This insulator gives a wall-hung car charger its IEC 62196-2 Type 2 female face and holds five contacts. Depths run from the cover's seat, a flat ring round a 57.5 mm hole: the rim lies 11 mm in front, and a hinge frame with a 57.4 mm bore rests 4 mm in front. That bore has a 1.25 mm chamfer at the back, and a channel in the frame's back, 15 mm wide and 2.5 mm deep, leads from it out at the bottom for the drain. M3 threads lie at (±23.5, ±23.5); a 2.5 mm sponge ring, 57 to 63 mm across, needs squeezing to 1.7 mm. Contacts enter from behind: 8 mm power and earth sleeves, 4.5 mm signal sleeves, with 2 mm thick collars, 9.8 and 6.6 mm across, whose fronts lie 32 mm behind. A retainer, face 37.7 mm behind, screws on at (±20.3, ±14.2) over another such sponge. A 4 mm lock pin enters from above, 12 mm behind, through a 13 mm sponge ring that its actuator presses on the body's flat top. Rain must drain forward of the seat. Loads reach 100 N any way, at -30 to +50 °C; 20,000 a year.

Glass-filled, flame-retardant polyamide insulates, stays stiff when warm and moulds the standard's well and seven tubes in one piece.

The flange is 73 mm across. Its outer rim reaches down to the seat round the sponge ring, so the four screws clamp plastic on plastic and the squeeze stays at 32%. An outward pull of 100 N is 25 N per screw.

Collars drop into counterbores with 0.2 mm of end play, and the retainer stops them from behind. Four bosses on the back face, 1.7 mm high, set the second sponge's squeeze.

Water is led out. All seven cavities open into a chamber at the back, 9 mm deep. A gutter along the bottom of the well falls forward by its one degree of draft, to a 5 x 3 mm hole just in front of the flange, outside the sponge ring.

The well's wall is about 2.4 mm, and thinner under the gutter. A 1.25 mm radius eases the corner where the rim meets the flange.

The model, in CadQuery:

```python
"""Socket body, about its own axis: y is up, z runs forward, and the cover's seat lies at z = 23."""

from math import radians, sqrt, tan
import cadquery as cq

BOSS = 6
PILOT = 2.45
SEAL_FITTED = 1.7
RIM = 34
WELL_D, WELL_FLAT, WELL_FLOOR, TUBE_TOP = 51.8, 18.9, RIM - 35.5, RIM - 8
POLES = {"PE": (0, 0), "L": (-16, 0), "N": (16, 0), "L2": (-8, -13.9), "L3": (8, -13.9), "CP": (-8, 11.2), "PP": (8, 11.2)}
POWER = dict(pin=6, tube=13.8, room=8.6, collar=9.8, front=19.5)
EARTH = dict(POWER, front=21.5)  # mates first
SIGNAL = dict(pin=3, tube=9.3, room=5.3, collar=6.6, front=17.5)
CONTACTS = {"L": POWER, "N": POWER, "PE": EARTH, "CP": SIGNAL, "PP": SIGNAL}
COLLAR_H = 2
SEAT, SOCKET_WALL, COLLAR_BACK, SOCKET_BACK = 23, 2.5, -11, -13  # the collars lie sunk, for 9 of creepage
DRAIN_W, DRAIN_H, GUTTER_Y, WEEP_W = 5, 3, -26.4, 2.5
SOCKET_R, GASKET_R, FLANGE_R, FLANGE = 28.5, 31.5, 36.5, (SEAT + SEAL_FITTED, 27)
SOCKET_SCREWS = [(i * 23.5, j * 23.5) for i in (-1, 1) for j in (-1, 1)]
RETAINER_SCREWS = [(i * 20.3, j * 14.2) for i in (-1, 1) for j in (-1, 1)]
RETAINER_TOP = SOCKET_BACK - SEAL_FITTED
ROOT_R = SOCKET_WALL / 2  # where the socket's rim meets its flange
LOCK_Z = 11
LOCK_PIN = 4


def level(z):
    return cq.Workplane("XY", origin=(0, 0, z))


def post(spots, d, root, tip, draft):
    """Round posts along z, d across at the tip and wider toward the root."""
    h = abs(tip - root)
    cone = cq.Solid.makeCone(
        d / 2 + h * tan(radians(draft)),
        d / 2,
        h,
        cq.Vector(0, 0, root),
        cq.Vector(0, 0, 1 if tip > root else -1),
    )
    return cq.Workplane("XY").pushPoints(spots).eachpoint(lambda loc: cone.moved(loc))


def drafted(profile, tip, draft):
    """A level profile extruded up or down to z = tip, narrowing by the draft."""
    root = profile.plane.origin.z
    prism = profile.extrude(abs(tip - root), taper=draft)
    return prism if tip > root else prism.mirror("XY", (0, 0, root))


def block(at, size, root, tip, draft):
    """A rib or pad along z, of this size at the tip and wider toward the root."""
    grow = 2 * abs(tip - root) * tan(radians(draft))
    return drafted(level(root).moveTo(*at).rect(size[0] + grow, size[1] + grow), tip, draft)


def flatted(r, flat, z):
    x = sqrt(r**2 - flat**2)
    return level(z).moveTo(-x, flat).threePointArc((0, -r), (x, flat)).close()


back = WELL_FLOOR - SOCKET_WALL

body = level(FLANGE[0]).circle(FLANGE_R).extrude(FLANGE[1] - FLANGE[0])
body = (
    body.union(post([(0, 0)], 2 * FLANGE_R - 0.4, FLANGE[0], SEAT, 1))  # the screws clamp through this rim, round the gasket
    .cut(post([(0, 0)], 2 * GASKET_R + 1.6, SEAT, FLANGE[0], 1))
    .union(post([(0, 0)], 2 * SOCKET_R, FLANGE[1], RIM, 0.5))
)
body = (
    body.edges()
    .filter(lambda e: abs(e.Center().z - FLANGE[1]) < 0.1)
    .edges(cq.selectors.RadiusNthSelector(0))
    .fillet(ROOT_R)
)
body = body.union(drafted(flatted(SOCKET_R, WELL_FLAT + SOCKET_WALL, FLANGE[0]), SOCKET_BACK, 0.5))

# all seven cavities drain into it
chamber = drafted(flatted(WELL_D / 2, WELL_FLAT, SOCKET_BACK), back, 0.5).cut(
    post(RETAINER_SCREWS, 2 * (BOSS - 0.3), back, SOCKET_BACK, 0.5)
)
body = body.cut(chamber)
body = body.cut(drafted(flatted(WELL_D / 2 + 0.2, WELL_FLAT + 0.2, RIM), WELL_FLOOR, 0.5))

# cores out the rim over the flat
pocket_r, pocket_x = WELL_D / 2 + 0.2, 26 / 2
pocket_y = sqrt(pocket_r**2 - pocket_x**2)
pocket = (
    level(RIM)
    .moveTo(-pocket_x, WELL_FLAT + 2.2)
    .lineTo(pocket_x, WELL_FLAT + 2.2)
    .lineTo(pocket_x, pocket_y)
    .threePointArc((0, pocket_r), (-pocket_x, pocket_y))
    .close()
)
body = body.cut(drafted(pocket, FLANGE[1], 1))

for pole, spot in POLES.items():
    size = CONTACTS.get(pole, POWER)
    body = body.union(post([spot], size["tube"] - 0.3, WELL_FLOOR, TUBE_TOP, 0.5))
    if pole in CONTACTS:
        weep = (spot[0], spot[1] - size["tube"] / 3)
        body = (
            body.union(post([spot], size["tube"], back, SOCKET_BACK, 0.5))
            .cut(post([spot], size["collar"] + 0.2, SOCKET_BACK, COLLAR_BACK + COLLAR_H + 0.2, 1))
            .cut(block(weep, (WEEP_W, size["tube"] / 2), SOCKET_BACK, back, 1))
        )
    body = body.cut(post([spot], size["room"], SOCKET_BACK, size["front"] + 0.5, 0.5))
    body = body.cut(post([spot], size["pin"] + 0.4, TUBE_TOP, size["front"] + 0.5, 3))

# gutter, falling from the chamber along the well
body = body.cut(block((0, GUTTER_Y + DRAIN_H / 2), (DRAIN_W, DRAIN_H), RIM, back, 1))

# drain, on the weather side of the gasket
drain = cq.Workplane("XY", origin=(0, -SOCKET_R, FLANGE[1])).box(
    DRAIN_W, 2 * SOCKET_WALL, DRAIN_H, centered=(True, True, False)
)
body = body.cut(drain)

body = (
    body.union(post(RETAINER_SCREWS, BOSS, SOCKET_BACK, RETAINER_TOP, 0.5))
    .cut(post(RETAINER_SCREWS, PILOT - 0.15, RETAINER_TOP, back, 0.6))
    .cut(post(SOCKET_SCREWS, 3.4, SEAT, FLANGE[1], 0.6))
)

lock = (
    cq.Workplane("XZ", origin=(0, SOCKET_R, LOCK_Z))
    .circle((LOCK_PIN + 0.4) / 2)
    .extrude(SOCKET_R - (WELL_FLAT - 1))
)
result = body.cut(lock)
```
